We need a bearing block for the worm that tilts a microscope's sample stage. One sits at each end of the worm, on the flat outer face of the chamber door, in air. One design should serve both ends.

Measure from the worm's middle. Its axis runs 17 mm above the door. The bearings are 6 × 13 × 5, and their inner faces lie 30 mm either side of the middle, against shoulders on the shaft. At one end the Ø6 shaft runs on to a coupling that starts at 43 mm. The worm wheel's axis is 68 mm to one side, and its teeth reach a radius of 61 mm. A cover leaves 41 mm above the door, and 34 mm beside the worm's axis on the side away from the wheel.

The drive peaks at 18 N·m on the wheel's 60 mm pitch radius, in either direction. The door can be tapped to suit. Quantity: 120 a year.

The worm's thrust decides this block: 18 N·m / 0.06 m = 300 N, along the shaft and either way. The two bearing seats therefore open toward each other, and each block takes the thrust in one direction. Behind the 5 mm seat stands a 5 mm shoulder with a Ø10 hole. It backs the outer ring and clears the turning shaft by 2 mm.

The block is milled from 6061 bar and the seat is bored to 12.99 for a light press fit. It stands 17 mm to either side of the worm's axis, so the same part can be turned over for the other end.

Both M4 screws sit on the side away from the wheel, because only about 8 mm lie between bearing and teeth on the other. They run through the full 34 mm height. The thrust tips the block over its edge, 5 mm from the screws: 300 × 17 / 5 = 1020 N, or 510 N a screw. Its hold against twisting is to be tested.

The model, in OpenSCAD:

```openscad
// Worm block. The origin lies on the worm's axis, 30 mm from its middle:
// z runs outward along the shaft, x toward the wheel, y square to the door.
// door_t and wheel_z are measured from the door's inner face.

$fn = 96;

eps = 0.01;

door_t = 30;
wheel_z = 47;
worm_block_t = 10;
worm_block_screws = [-26, -15];
clear_4 = 4.5;

half = wheel_z - door_t;

module block(x0, x1, y0, y1, z0, z1, r) {
    translate([x0, y0, z0])
        linear_extrude(z1 - z0)
            offset(r)
                translate([r, r])
                    square([x1 - x0 - 2 * r, y1 - y0 - 2 * r]);
}

module worm_block() {
    difference() {
        block(-32, 11, -half, half, 0, worm_block_t, 2);

        translate([0, 0, -eps])
            cylinder(d = 12.99, h = 5 + eps);
        translate([0, 0, 5 - eps])
            cylinder(d = 10, h = worm_block_t - 5 + 2 * eps);

        for (x = worm_block_screws)
            translate([x, 0, worm_block_t / 2])
                rotate([90, 0, 0])
                    cylinder(d = clear_4, h = 2 * (half + eps), center = true);
    }
}

worm_block();
```
